The carrier holds a mower's floating bumper bar and takes the knock when the bar is pushed home: 18.6 kg at 0.6 m/s, anywhere along the bar.

In mm from the ground under the front axle's middle; x left, y rearward, z up:
- Bar: hollow from behind, 410 wide, z 70 to 118. Its rim rests at y −123 and must stop after 5 of travel. Its inside is free to y −148 when pushed in.
- Four spacers, 7 across and 8 long, slide through the carrier at x ±125 and ±170, z 94. Springs of 11.5 push round the outer two.
- Hall switches, 10 x 16, are glued on at x ±100, z 94.
- A lamp, 24 x 12, lies at y −125.5, z 106; its lead goes rearward.
- Nose: a recess 44 wide at its roof, z 82 to 106.2, runs from its mouth at y −99 to a wall at y −44. With 0.6° of draft, its flanks and that wall lie 0.25 further back at z 82. Two 3.5 screws come up at (±13, −50), seat z 83. The leads of lamp and switches leave by a 10.5 hole in the roof at (0, −50).
- Front wheels: radius 85 round y 0, z 85, from x ±135 to ±205, so their treads reach forward to y −85.
- Outdoors; 50,000 a year.

The knock may land 200 mm off centre, yet everything must pass through a recess 44 mm wide. That asks for a deep, stiff beam with a stem, moulded in one piece of glass-filled nylon.

The plate's front lies at y −118, which gives the bar its 5 mm of travel, and it is 3 mm thick, so the 8 mm spacers fit. Two lines of ribs, at the stem's lower and upper edge, stand 23 mm ahead of the plate, inside the hollow bar, and 10 mm behind it. With the plate they make a section 36 mm deep.

The hollow stem has about 0.3 mm a side at the recess's mouth and, with its draft, about 0.7 mm at its end, so its flanks take the twist of an off-centre hit. Two ears end about 0.3 mm short of the nose's wall and pass a straight push into it; the screws hold the carrier down and keep it from coming out.

The spacers' holes are 8.8 mm wide by 7.8 mm high, so that the bar can tilt. The upper front rib is broken for 8 mm in the middle, where the lamp's lead goes down and back through the stem.

The fins at the plate's ends stop at y −104, 19 mm ahead of the front wheels. A knock 200 mm off centre also swings the mower, 690 x 513 mm, aside, which leaves about 2 of its 3.3 J to the carrier. Beside the stem the section has about 27,000 mm⁴; with a lever of 178 mm and 6,000 MPa for moist nylon that gives 86 N/mm. So the end takes about 590 N and bends back 7 mm, and the stem's play, 1 mm over the 47 mm that lie in the recess, adds about 4 mm. Fins to y −91, only 6 mm ahead of the wheels, would strike them; these keep about 8 mm for what stem and nose give.

The front ribs are 4 mm thick at the root. The stem's floor and roof are as thick, so that its core can be drawn out forward between the ribs. The thick roots may hold small voids, but these lie near the beam's neutral line.

The same knock puts about 75 MPa on the front edges of the ribs, against the 110 MPa or so that moist nylon bears. Nearer the stem a knock is harder on them, as the shorter lever is stiffer: 100 mm off centre it leaves 2.9 J, and with a lever of 78 mm the beam has 1,020 N/mm. If only the beam bent, it would take about 2,400 N, and the ribs 137 MPa, which is more than they bear. But the stem bends sideways too. It has about 80,000 mm⁴, and its 16 mm ahead of the recess and 47 mm inside count as 32 mm under the full moment: 100² x 32 / (6,000 x 80,000) gives 0.67 mm per kN, and shear adds about 0.33. That is 1,000 N/mm, so beam and stem together have about 510 N/mm, and the knock gives 1,700 N and 97 MPa.

The worst place is about 70 mm off centre. There 3.1 J are left, the beam has 4,400 N/mm and the stem 2,000, which gives 2,900 N and 102 MPa. Front ribs 2.6 mm thick, with a stem to match, would see about 140 MPa.

So the ribs bear the knock by this sum, but with little reserve. Nose and bar give too and lower the stress, but by how much is not known. Moist samples must stand repeated knocks all along the bar, at 70 and 100 mm off centre as well as at its end, before the carrier is released. If one cracks, the front ribs must be made thicker still.

CAD program (FreeCAD, mm):

```python
"""Bumper carrier. Black back plate with finned ends. Two deep ribs carry a knock to the stem, whose ears butt on the nose and take two screws."""

import math
import FreeCAD as App
import Part
from FreeCAD import Vector

WALL = 3
THIN_WALL = 2.5
FILLET = 1.5
THIN_FILLET = 1.2
ROOT_FILLET = 0.75
SMALL, MEDIUM, LARGE = 2.9, 3.5, 4.2  # thread-forming screws
PILOT = {SMALL: 2.3, MEDIUM: 2.8, LARGE: 3.3}
BUMPER_BACK = -123
BUMPER_TRAVEL = 5
BUMPER_SECTIONS = [(205, 70, 118, 7), (188, 81, 109, 5)]  # back and front: half width, bottom, top, corner
BUMPER_SCREWS = (125, 170)
BUMPER_Z = 94
SPACER_D = 7
STEM_X = 22
STEM_Z = (82, 106)
STEM_END = -52
STEM_WALL_Y = -44
STEM_HOLE_D = 10.5
STEM_SCREW = (13, -50)
STEM_SEAT_Z = 83


def rise(degrees):
    return math.tan(math.radians(degrees))


def outline(profile, y, inset=0.0):
    """A closed wire round a front view (x0, x1, z0, z1, radius), moved inward by inset."""
    x0, x1, z0, z1, r = profile
    x0, x1, z0, z1 = x0 + inset, x1 - inset, z0 + inset, z1 - inset
    r = max(r - inset, 0.3)
    m = r * (1 - math.sqrt(0.5))
    bends = [
        [(x1 - r, z0), (x1 - m, z0 + m), (x1, z0 + r)],
        [(x1, z1 - r), (x1 - m, z1 - m), (x1 - r, z1)],
        [(x0 + r, z1), (x0 + m, z1 - m), (x0, z1 - r)],
        [(x0, z0 + r), (x0 + m, z0 + m), (x0 + r, z0)],
    ]
    bends = [[Vector(x, y, z) for x, z in bend] for bend in bends]
    edges = []
    for (start, middle, end), following in zip(bends, bends[1:] + bends[:1]):
        edges.append(Part.Arc(start, middle, end).toShape())
        edges.append(Part.LineSegment(end, following[0]).toShape())
    return Part.Wire(edges)


def along(profile, y0, y1, inset=0.0, draft=0.0):
    """A front view drawn at y0 and extruded to y1; it narrows on the way by the draft."""
    if not draft:
        return Part.Face(outline(profile, y0, inset)).extrude(Vector(0, y1 - y0, 0))
    return Part.makeLoft([outline(profile, y0, inset), outline(profile, y1, inset + abs(y1 - y0) * rise(draft))], True, True)


def pilot(x, y, mouth, bottom, size):
    """The hole that a thread-forming screw goes into."""
    return Part.makeCylinder(PILOT[size] / 2, bottom - mouth, Vector(x, y, mouth))


def edges_at(shape, y):
    """The edges that lie in the plane at y."""
    return [e for e in shape.Edges if abs(e.CenterOfMass.y - y) < 1e-4]


def rooted(feature, seat, way, radius):
    """A rib or wall with a fillet round its root; seat is the y of the face that it stands on, and way is 1 if it points to +y, -1 if to -y."""
    ground = Part.makeBox(1200, 5, 1200, Vector(-600, min(seat, seat - 5 * way), -600))
    whole = feature.fuse(ground).removeSplitter()
    root = [e for e in edges_at(whole, seat) if e.Length < 1000]  # leaves out the rim of the ground
    return whole.makeFillet(radius, root).cut(ground)


def twins(*shapes):
    """Features of the left side, and their mirror images."""
    return [*shapes, *[shape.mirror(Vector(0, 0, 0), Vector(1, 0, 0)) for shape in shapes]]


PLATE_Y = BUMPER_BACK + BUMPER_TRAVEL


def bumper_outline(k):
    half, low, high, r = BUMPER_SECTIONS[k]
    return (-half, half, low, high, r)


def bumper_screws():
    return [side * x for x in BUMPER_SCREWS for side in (1, -1)]


def stem_seats(bottom=STEM_Z[0] - 1):
    """The flat under the two ears of the stem, and their pilot holes."""
    y0, y1 = STEM_SCREW[1] - 5.5, STEM_WALL_Y + 1
    flat = Part.makeBox(2 * STEM_X, y1 - y0, STEM_SEAT_Z - bottom, Vector(-STEM_X, y0, bottom))
    return [flat, *twins(pilot(*STEM_SCREW, STEM_SEAT_Z - 1, STEM_SEAT_Z + 12, MEDIUM))]


back, (low, high), ear, r = PLATE_Y + WALL, STEM_Z, STEM_SCREW[0], SPACER_D / 2 + 0.4
stem = (0.1 - STEM_X, STEM_X - 0.1, low, high, 4.7)
bands = [(low, low + 2.6), (high - 2.6, high)]
front_bands = [(low, low + 4), (high - 4, high)]  # thicker, as a knock strains the front edges most
hollow = (2.7 - STEM_X, STEM_X - 2.7, front_bands[0][1], front_bands[1][0], 2.1)  # the stem's core is drawn out between the front ribs
front_ribs = [along((x, 185, *band, 1), PLATE_Y, PLATE_Y - 23, draft=1) for x, band in zip((-185, 4), front_bands)]
# Short enough to miss the front wheels when a knock bends the ends back
fins = [along((184, end, z - 1.3, z + 1.3, 1), back - 1, -104, draft=0.7) for z, end in ((74, 202.5), (78.5, 204), (83.3, 204), (89, 204), (95, 204))]

carrier = along(bumper_outline(0), PLATE_Y, back, draft=1)
carrier = carrier.fuse([rooted(along((-203, 203, *band, 1), back - 1, back + 10, 0.1, 0.7), back, 1, THIN_FILLET) for band in bands]).removeSplitter()
carrier = carrier.fuse([rooted(front_ribs[0], PLATE_Y, -1, THIN_FILLET), *twins(rooted(front_ribs[1], PLATE_Y, -1, THIN_FILLET))]).removeSplitter()
carrier = carrier.fuse(twins(*[rooted(fin, back, 1, ROOT_FILLET) for fin in fins])).removeSplitter()
carrier = carrier.fuse(rooted(along(stem, back - 1, STEM_END, -0.1, 0.5), back, 1, FILLET)).removeSplitter()

core = along(hollow, PLATE_Y - 2, STEM_END - THIN_WALL, draft=0.5)
core = core.makeFillet(THIN_FILLET, edges_at(core, STEM_END - THIN_WALL))
carrier = carrier.cut(core).removeSplitter()

ears = twins(along((ear - 3.6, ear + 3.6, STEM_SEAT_Z - 0.4, STEM_SEAT_Z + 13.5, 1), STEM_END - 1, STEM_WALL_Y - 0.1, draft=0.6))
carrier = carrier.fuse(ears).removeSplitter()
carrier = carrier.cut([
    *[along((x - r - 0.5, x + r + 0.5, BUMPER_Z - r, BUMPER_Z + r, r - 0.2), PLATE_Y - 1, back + 1) for x in bumper_screws()],
    Part.makeCylinder((STEM_HOLE_D + 1) / 2, WALL + 2, Vector(0, STEM_END - WALL - 1, BUMPER_Z), Vector(0, 1, 0)),
    *stem_seats(),
]).removeSplitter()

result = carrier
Part.show(result)
```
